- Job: take 1 W from a processor to the wall of a closed, round plastic head without vents.
- Datum: the circuit board's top face, and the head's vertical axis; +y is the back.
- Processor: 8 x 8 mm, 0.9 high, centred at (0, 12). A soft pad, 2 mm thick when free and of 3 W/mK, goes on top of it.
- Board screws available at (±13.4, 11.5), 1.7 mm thread, heads 3.2 mm across.
- Wall: covered with graphite foil, inside radius about 23.9, except for a rib 1 mm wide at the back that reaches in to radius 22.5. Soft 8 x 8 x 2 mm pads bridge to it.
- The wall is lowered over everything from above.
- Keep clear: plugs and wires in front of y = 3, and anything higher than 17 mm.
- Room air up to 35 °C. Quantity: 40,000 a year.

The path is short but must bend from a flat chip to an upright wall, so a stamped strip suits it. Soft 1050 aluminium conducts well and bends easily; it is 0.6 mm thick.

The plate lies 2.4 mm above the board and squeezes the chip's pad to 1.5 mm. That pad costs 0.0015 / (3 × 64 × 10⁻⁶) = 8 K at 1 W.

Two feet step down to the board's own screws, so no extra fastener is needed. Slits 1.6 mm wide part the feet from the fins' necks, so each can bend alone.

Two fins, 9 mm wide, stand at 70° and 110°, one on each side of the wall's rib. Along about 15 mm they cost 0.015 / (225 × 10.8 × 10⁻⁶) = 6 K together. Their faces lie at radius 22.2, which leaves up to 1.7 mm for the 2 mm pads. The fins end 12.1 mm above the board, high enough to back the whole pad.

The part in CadQuery (millimetres):

```python
"""Heat spreader."""

import math
import cadquery as cq

SMALL_CLEAR = 2
BOARD_T = 1
VISION_Z = 55.4
SPREADER_SCREWS = [(-13.4, 11.5), (13.4, 11.5)]
SPREADER_T, SPREADER_RISE, SPREADER_BEND = 0.6, 2.4, 0.6
SPREADER_HALF, SPREADER_END, SPREADER_PLATE = 9, 16.6, 14.4
SPREADER_FRONT, SPREADER_FOOT_Y, SPREADER_SLIT = 5.5, (8.5, 14.5), 1.6
FIN_ANGLES, FIN_R, FIN_W, FIN_TOP = (70, 110), 22.2, 9, 68.5  # two fins carry the heat to the shell, each through a soft pad


def sin(degrees):
    return math.sin(math.radians(degrees))


def cos(degrees):
    return math.cos(math.radians(degrees))


def outline(points):
    """A closed outline; a third number rounds that corner."""
    corners = [p[:2] for p in points]
    sketch = cq.Sketch().polygon([*corners, corners[0]])
    for x, y, radius in (p for p in points if len(p) == 3):
        sketch = sketch.reset().vertices(cq.selectors.NearestToPointSelector((x, y, 0))).fillet(radius)
    return sketch.reset()


def spreader_back(reach):
    """The right half of the spreader's plate behind its feet, with a fin's neck that ends at a distance from the axis."""
    angle, half, slit = FIN_ANGLES[0], FIN_W / 2, SPREADER_FOOT_Y[1] + SPREADER_SLIT
    neck = [((slit + half * cos(angle)) / sin(angle), -half), (reach, -half), (reach, half), (FIN_R - 3, half)]
    return [(SPREADER_PLATE / 2, slit), *[(u * cos(angle) - v * sin(angle), u * sin(angle) + v * cos(angle)) for u, v in neck]]


def mirrored(right):
    return [*right, *[(-x, *rest) for x, *rest in reversed(right)]]


def make_heat_spreader():
    t, r, rise, half, top = SPREADER_T, SPREADER_BEND, SPREADER_RISE, SPREADER_HALF, FIN_TOP - VISION_Z - BOARD_T
    feet = [(half, rise + t, r + t), (half, t, r), (SPREADER_END, t), (SPREADER_END, 0), (half - t, 0, r + t), (half - t, rise, r)]
    root = FIN_R - t - r - 0.2
    fin = [(root, rise), (FIN_R, rise, r + t), (FIN_R, top), (FIN_R - t, top), (FIN_R - t, rise + t, r), (root, rise + t)]
    plate = [(SPREADER_PLATE / 2, SPREADER_FRONT, 1), *spreader_back(root)]

    spreader = (
        cq.Workplane("XZ", origin=(0, SPREADER_FOOT_Y[0], 0))
        .placeSketch(outline(mirrored(feet)))
        .extrude(SPREADER_FOOT_Y[0] - SPREADER_FOOT_Y[1])
    )
    spreader = spreader.union(
        cq.Workplane("XY", origin=(0, 0, rise)).placeSketch(outline(mirrored(plate))).extrude(t)
    )
    blade = cq.Workplane("XZ").placeSketch(outline(fin)).extrude(FIN_W / 2, both=True)
    for angle in FIN_ANGLES:
        spreader = spreader.union(blade.rotate((0, 0, 0), (0, 0, 1), angle))
    screws = cq.Workplane("XY").pushPoints(SPREADER_SCREWS).circle(SMALL_CLEAR / 2 + 0.1).extrude(1, both=True)
    return spreader.cut(screws)


result = make_heat_spreader()
```
